Two parallel crankshafts in a reducer turn at 600 rpm and make a pair of discs orbit by 1 mm, half a turn apart. Along the axis from the output face, the discs fill 26 to 46.6 mm; between crank and disc run rollers in cages of 21 mm bore, 10 mm wide, with 0.002 mm of play allowed. Tapered bearings of 14 mm bore sit at 15 to 25 mm and 47.6 to 57.6 mm, each with a 1 mm washer toward the discs, and take up to 10.8 kN. A 32-tooth gear starts at 4.5 mm and its hub rests on the first bearing. It brings 2.6 N m, or 13 N m at shock, goes on last from the front, and must come off for service and go back in time with the throws. Keep everything 1 mm behind that face, where the link begins. Annual quantity: 6,000.

Rollers run straight on the eccentrics, so these need a bearing's hardness on a tough core: 16MnCr5, turned from bar, carburised and ground. Each eccentric measures 20.998 mm, which gives the rollers their play. A 1.1 mm neck between the two lets the wheel run out, and undercuts do the same at the 14.01 mm journals.

The gear sits on an involute spline with 32 teeth, as many as the gear itself, so it is in time in any position. Its outside is 13.8 mm, small enough for the front bearing to pass over it. At 13 N m its flanks carry about 20 MPa: 2 kN over 32 teeth, 0.7 mm high and 4.7 mm long.

Behind the spline an 11 mm neck frees the hob; torsion there is 50 MPa at shock. A groove in the 12 mm tip takes the circlip that holds the gear. Centre holes in both ends serve turning and grinding.

CAD program (build123d, mm):

```python
"""Crankshaft."""

from collections import namedtuple
from math import acos, atan2, cos, degrees, hypot, isclose, pi, radians, sin, tan
from build123d import *

Corner = namedtuple("Corner", "r z chamfer fillet", defaults=(0, 0))
Teeth = namedtuple("Teeth", "count module angle shift thinned outside")
EDGE = 0.5
SMALL_EDGE = 0.3
ROOT = 0.5
CENTRE_D, CENTRE_PILOT_D, CENTRE_DEPTH = 2.6, 1.2, 3
THROW = 1
MODULE, PRESSURE_ANGLE = 1.25, 25
BACKLASH = 0.03  # off each tooth
GEAR = Teeth(32, MODULE, PRESSURE_ANGLE, -0.61, BACKLASH, 40.8)
TAPER_BORE = 14
CONE_W = 10
CAGE_BORE = 21
JOURNAL_D = TAPER_BORE + 0.01
CLIP_GROOVE_D = 11.5
CLIP_GROOVE_W = 1.1
WASHER_T = 1
TIP_Z = 2
GEAR_Z = 4.5
PINS_Z, PINS_W = 26, 20.6
PINS_END = PINS_Z + PINS_W
FRONT_CONE, REAR_CONE = PINS_Z - WASHER_T, PINS_END + WASHER_T
HUB_END = FRONT_CONE - CONE_W
CRANK_END = REAR_CONE + CONE_W
CRANK_TIP_D = 12
SPLINE = Teeth(GEAR.count, 0.4, PRESSURE_ANGLE, 0.35, 0, 13.8)  # the stock hob's 25 degrees for a spline's 30
SPLINE_END = 9.5
SPLINE_NECK_D = 11
ECCENTRIC_D = CAGE_BORE - 0.002  # the rollers' raceway; the rollers are sorted to leave this play
NECK_W, NECK_D = 1.1, 18.4
UNDERCUT_D, UNDERCUT_W, UNDERCUT_R, UNDERCUT_RAMP = TAPER_BORE - 0.4, 2, 0.6, 15  # DIN 509 E 0.6 x 0.2
ECCENTRIC_W = (PINS_W - NECK_W) / 2
FROM_BELOW = (Align.CENTER, Align.CENTER, Align.MIN)


def polar(r, angle):
    return r * cos(radians(angle)), r * sin(radians(angle))


CRANK_FRONT = [
    Corner(CRANK_TIP_D / 2, TIP_Z, EDGE), Corner(CRANK_TIP_D / 2, GEAR_Z), Corner(SPLINE.outside / 2, GEAR_Z, SMALL_EDGE),
    Corner(SPLINE.outside / 2, SPLINE_END), Corner(SPLINE_NECK_D / 2, SPLINE_END, fillet=ROOT), Corner(SPLINE_NECK_D / 2, HUB_END, fillet=ROOT),
    Corner(JOURNAL_D / 2, HUB_END, SMALL_EDGE)]


def half_section(corners):
    """A sketch to revolve about Z, with its chamfers and fillets."""
    corners = [Corner(*c) for c in corners]
    with BuildSketch(Plane.XZ) as section:
        with BuildLine():
            Polyline([(c.r, c.z) for c in corners], close=True)
        make_face()
        for c in corners:
            vertex = section.vertices().sort_by_distance((c.r, c.z, 0))[0]
            if c.chamfer:
                chamfer(vertex, c.chamfer)
            if c.fillet:
                fillet(vertex, c.fillet)
    return section.sketch


def band(bore, outside, z, width):
    """The half section of a plain ring or groove."""
    return half_section([(bore / 2, z), (outside / 2, z), (outside / 2, z + width), (bore / 2, z + width)])


def mouths(builder, d, *stations):
    """The round edges of diameter d at these stations."""
    return [e for e in builder.edges().filter_by(GeomType.CIRCLE)
            if isclose(e.radius, d / 2) and any(isclose(e.arc_center.Z, z) for z in stations)]


def centre_hole(z, way):
    """The half section of a 60 degree centre hole in the end face at z."""
    cone = (CENTRE_D - CENTRE_PILOT_D) / 2 / tan(radians(30))
    point = CENTRE_PILOT_D / 2 / tan(radians(59))
    return half_section([(0, z), (CENTRE_D / 2, z), (CENTRE_PILOT_D / 2, z + way * cone),
                         (CENTRE_PILOT_D / 2, z + way * (CENTRE_DEPTH - point)), (0, z + way * CENTRE_DEPTH)])


def undercut(z, way, journal_r, shoulder_r):
    """The corners of a crank's undercut, from the journal to the shoulder at z; the journal lies toward way."""
    slope = tan(radians(UNDERCUT_RAMP))
    floor = UNDERCUT_W - (TAPER_BORE - UNDERCUT_D) / 2 / slope
    return [Corner(journal_r, z + way * (floor + (journal_r - UNDERCUT_D / 2) / slope)), Corner(UNDERCUT_D / 2, z + way * floor),
            Corner(UNDERCUT_D / 2, z, fillet=UNDERCUT_R), Corner(shoulder_r, z)]


def flank_angle(teeth, r):
    """From the middle of a gap to its involute flank at radius r, in radians."""
    alpha, pitch = radians(teeth.angle), teeth.module * teeth.count / 2
    half_tooth = (teeth.module * (pi / 2 + 2 * teeth.shift * tan(alpha)) - teeth.thinned) / 2
    roll = acos(pitch * cos(alpha) / r)
    return pi / teeth.count - half_tooth / pitch - (tan(alpha) - alpha) + tan(roll) - roll


def tooth_gaps(teeth, first):
    """The gaps of involute teeth as their hob leaves them; first is the angle of the first one."""
    alpha, pitch, beyond = radians(teeth.angle), teeth.module * teeth.count / 2, teeth.outside / 2 + 0.16 * teeth.module
    hob_tip = 0.3 * teeth.module
    sunk = teeth.module * (1.25 - teeth.shift) - hob_tip
    aside = pitch * flank_angle(teeth, pitch) - sunk * tan(alpha) - hob_tip / cos(alpha)

    def root(lean):
        x, y = pitch - sunk - hob_tip * cos(lean), sunk * tan(lean) + hob_tip * sin(lean)
        return hypot(x, y), atan2(y, x) + (aside - sunk * tan(lean)) / pitch

    blend = [root((pi / 2 - alpha) * i / 5) for i in range(6)]
    flank = [(r, flank_angle(teeth, r)) for r in (blend[-1][0] + (beyond - blend[-1][0]) * i / 6 for i in range(1, 7))]
    left, right = ([polar(r, side * degrees(a)) for r, a in blend + flank] for side in (1, -1))
    with BuildSketch() as gap:
        with BuildLine():
            for side in (left, right):
                Spline(side[:6])
                Spline(side[5:])
            ThreePointArc(left[0], (blend[0][0], 0), right[0])
            ThreePointArc(left[-1], (beyond, 0), right[-1])
        make_face()
    with BuildSketch() as gaps:
        with PolarLocations(0, teeth.count, start_angle=first):
            add(gap.sketch)
    return gaps.sketch


with BuildPart() as crank:
    revolve(half_section([(0, TIP_Z), *CRANK_FRONT,
                          *undercut(PINS_Z, -1, JOURNAL_D / 2, NECK_D / 2), *undercut(PINS_END, 1, JOURNAL_D / 2, NECK_D / 2)[::-1],
                          (JOURNAL_D / 2, CRANK_END, EDGE), (0, CRANK_END)]), Axis.Z)
    with Locations((THROW, 0, PINS_Z), (-THROW, 0, PINS_END - ECCENTRIC_W)):
        Cylinder(ECCENTRIC_D / 2, ECCENTRIC_W, align=FROM_BELOW)
    chamfer(mouths(crank, ECCENTRIC_D, PINS_Z, PINS_END), SMALL_EDGE)
    revolve(band(CLIP_GROOVE_D, CRANK_TIP_D + 1, GEAR_Z - CLIP_GROOVE_W, CLIP_GROOVE_W), Axis.Z, mode=Mode.SUBTRACT)
    for z, way in ((TIP_Z, 1), (CRANK_END, -1)):
        revolve(centre_hole(z, way), Axis.Z, mode=Mode.SUBTRACT)
    extrude(tooth_gaps(SPLINE, 0), SPLINE_END, dir=(0, 0, 1), mode=Mode.SUBTRACT)

result = crank.part
```
